Motors leave us with a bare ground shaft end, and it must reach the customer's line without knocks or dirt. Design a cover for it, 12,000 a year, that is pushed on by hand, stays on in the carton and comes off with a gloved hand. It is thrown away afterwards, so every cent counts.

Datum is the shaft's shoulder:
- Shaft: 19.01 across, 40 long, with a 1 mm chamfer at the tip.
- Key: 6 wide, from 5 to 35, its top 12 from the axis. It is already in place.
- Shoulder: 24.6 across, with a rubber seal just behind it that should be shielded too.

It must not scratch the shaft or shift the key. Dry storage, -20 to 40 °C.

Soft, cheap and springy points to LDPE, moulded in one shot over a core, with walls of about 1.3, and of 1 round the key.

Gripping the whole shaft would make the cap hard to pull off, so the inside tapers from 19.5 at the mouth to 18.7, 0.3 tight, in a band 3 mm long near the tip. The taper meets the shaft 22 from the shoulder, so the cap grips over 17 mm in all, lightly at first and fully only in the band. A pocket along one side clears the key: 7.4 wide inside at the mouth for a 6 mm key, with its roof 0.1 or more above the key. The cap therefore clears the key as it slides on and off, and the key stops it turning.

A collar of 31 sits on the shoulder and overhangs it, to shield the seal's lip. For the glove there are fine ribs along the outside and a bead round the closed end. The cap is 44.5 long, so its end stands clear of the shaft's tip and takes the knocks. Outside walls taper by 0.6° to leave the mould. The bead is an undercut of 0.2 a side, so the core must be drawn first; the soft end then gives as the cap is pushed out of the cavity.

CAD program (build123d, mm):

```python
"""Shaft cap. Ribbed transport cap with a bead at its end; the pocket faces +X."""

import math
from build123d import *

MOULD_DRAFT = 0.6
SHAFT_D, SHAFT_L = 19, 40
CAP_L, CAP_D, CAP_WALL, CAP_COLLAR, CAP_COLLAR_T, CAP_GRIP = 44.5, 22.4, 1.3, 31, 1.2, 0.3
CAP_RIBS, CAP_RIB_H, CAP_RIB_TO, CAP_BEAD_D = 60, 0.12, 40, 21.8
POCKET_W, POCKET_R, POCKET_L, POCKET_WALL = 9.4, 13.5, 39.5, 1


def tan(angle):
    return math.tan(math.radians(angle))


def polar(radius, angle):
    return radius * math.cos(math.radians(angle)), radius * math.sin(math.radians(angle))


def outline(points, plane=Plane.XY):
    """A closed outline through (x, y) or (x, y, corner radius)."""
    with BuildSketch() as flat:
        with BuildLine():
            Polyline(*[p[:2] for p in points], close=True)
        make_face()
        for x, y, radius in (p for p in points if len(p) > 2):
            fillet(flat.vertices().sort_by_distance((x, y, 0))[0], radius)
    return plane * flat.sketch


def turned(points):
    """A section through (radius, z), to be revolved about Z."""
    return outline(points, Plane.XZ)


def key_pocket(inset):
    """The cap's pocket for the key, outside (inset 0) or inside."""
    half, top, end, slope = POCKET_W / 2 - inset, POCKET_R - inset, POCKET_L - inset, tan(MOULD_DRAFT)
    radius = half - end * slope
    with BuildPart() as pocket:
        with BuildSketch(Plane.YZ):
            with BuildLine():
                Polyline((-radius, end - radius), (-half, 0), (half, 0), (radius, end - radius))
                ThreePointArc((radius, end - radius), (0, end), (-radius, end - radius))
            make_face()
        extrude(amount=top + 1)
        split(bisect_by=Plane((top, 0, 0), z_dir=(1, 0, slope)), keep=Keep.BOTTOM)
        fillet([e for e in pocket.faces().sort_by(Axis.X)[-1].edges() if e.center().Z > 1], 0.9 - inset / 2)
    return pocket.part


def cap_room():
    """The cap's inside: drafted, and tightest in a short band near the shaft's tip."""
    grip, roof = (SHAFT_D - CAP_GRIP) / 2, CAP_L - CAP_WALL
    with BuildPart() as room:
        revolve(turned([(0, 0), (grip + 0.4, 0), (grip, SHAFT_L - 4), (grip, SHAFT_L - 1), (grip - 0.1, roof, 1.2), (0, roof)]), Axis.Z)
        add(key_pocket(POCKET_WALL))
    return room.part


def cap_skin():
    r, slope = CAP_D / 2 - CAP_RIB_H, tan(MOULD_DRAFT)
    with BuildPart() as skin:
        revolve(turned([(0, 0), (CAP_COLLAR / 2, 0), (CAP_COLLAR / 2 - 0.1, CAP_COLLAR_T, 0.5), (r, CAP_COLLAR_T, 1.2), (r - (CAP_RIB_TO - CAP_COLLAR_T) * slope, CAP_RIB_TO),
                        (CAP_BEAD_D / 2, CAP_RIB_TO + 1.2, 3), (CAP_BEAD_D / 2 - 0.1, CAP_L, 2.5), (0, CAP_L)]), Axis.Z)
        add(key_pocket(0))
        with BuildPart(mode=Mode.PRIVATE) as rib:
            for z in (CAP_COLLAR_T / 2, CAP_RIB_TO):
                with BuildSketch(Plane.XY.offset(z)):
                    root, half = r - (z - CAP_COLLAR_T) * slope, 0.92 * 180 / CAP_RIBS
                    Polygon(polar(root - 0.4, -half), polar(root - 0.02, -half), (root + CAP_RIB_H, 0), polar(root - 0.02, half), polar(root - 0.4, half), align=None)
            loft(ruled=True)
        clear = math.degrees(math.asin(POCKET_W / CAP_D)) + 3
        with Locations(*[Rot(0, 0, a) for a in (360 * k / CAP_RIBS for k in range(CAP_RIBS)) if clear < a < 360 - clear]):
            add(rib.part)
    return skin.part


with BuildPart() as cap:
    add(cap_skin())
    add(cap_room(), mode=Mode.SUBTRACT)

result = cap.part
```
